Design the cross member that ties together the two side members of a lifting platform for 1,500 kg stacks. The side members are 155 mm high, and their inner faces are 750 mm apart. A 12 mm plate, bolted to each inner face with two M10 screws 40 mm apart in height, is welded to each end of the cross member. Lifting chains pull outside the side members while the load rests on their inner sides, so each end of the cross member takes a bending moment of up to 340 N m in the vertical plane. Rollers turn above it, their undersides 97 mm over the side members' lower edge, and nothing may hang below that edge. We need 400 a year.

The piece works as a beam bent evenly from end to end, so height is worth more than weight. An 80 x 40 mm hollow section with a 4 mm wall, set upright, fits under the rollers. Its section modulus is about 16,200 mm³, and 340 N m gives 21 MPa.

Stiffness matters more than that stress, because the side members must not lean. Each end turns by 0.0009 rad, which is about 0.14 mm over a side member's height. The 80 mm also leaves room for the two screws in the end plates.

With a plate at each end, the length is 750 - 24 = 726 mm. The section is S235, like the plates it is welded to. It is sawn square, its ends are deburred by hand, and it needs no holes.

The part in FreeCAD (millimetres):

```python
"""Bearer."""

import FreeCAD as App
import Part
from FreeCAD import Vector

EDGE_BREAK = 0.3  # chamfer on the cut edges that a hand meets, before the coat; where a program cuts it, the solid leaves it out
PLATFORM_W = 850
MEMBER = (50, 155)
BEARER_WALL = 4
BEARER = (40, 80)
BEARER_END_T = 12
INSIDE_W = PLATFORM_W - 2 * MEMBER[0]


def pad(width, height, length, radius):
    """A block with round corners, seen along the axis."""
    block = Part.makeBox(width, length, height, Vector(-width / 2, -length / 2, -height / 2))
    corners = [e for e in block.Edges if abs(e.CenterOfMass.y) < 0.001]
    return block.makeFillet(radius, corners)


def deburr(shape, length):
    """Breaks the edges of the faces that look along the axis. It is done by hand, on pieces that are too long for the tumbler."""
    edges = [e for e in shape.Edges if abs(abs(e.CenterOfMass.y) - length / 2) < 0.001]
    return shape.makeChamfer(EDGE_BREAK, edges)


def hollow_section(size, wall, length):
    """Welded hollow section, with corners of two walls."""
    outside = pad(size[0], size[1], length, 2 * wall)
    inside = pad(size[0] - 2 * wall, size[1] - 2 * wall, length, wall)
    return outside.cut(inside)


def box_tube(size, wall, length):
    """Sawn square."""
    return deburr(hollow_section(size, wall, length), length)


bearer = box_tube(BEARER, BEARER_WALL, INSIDE_W - 2 * BEARER_END_T)

result = bearer
Part.show(result)
```
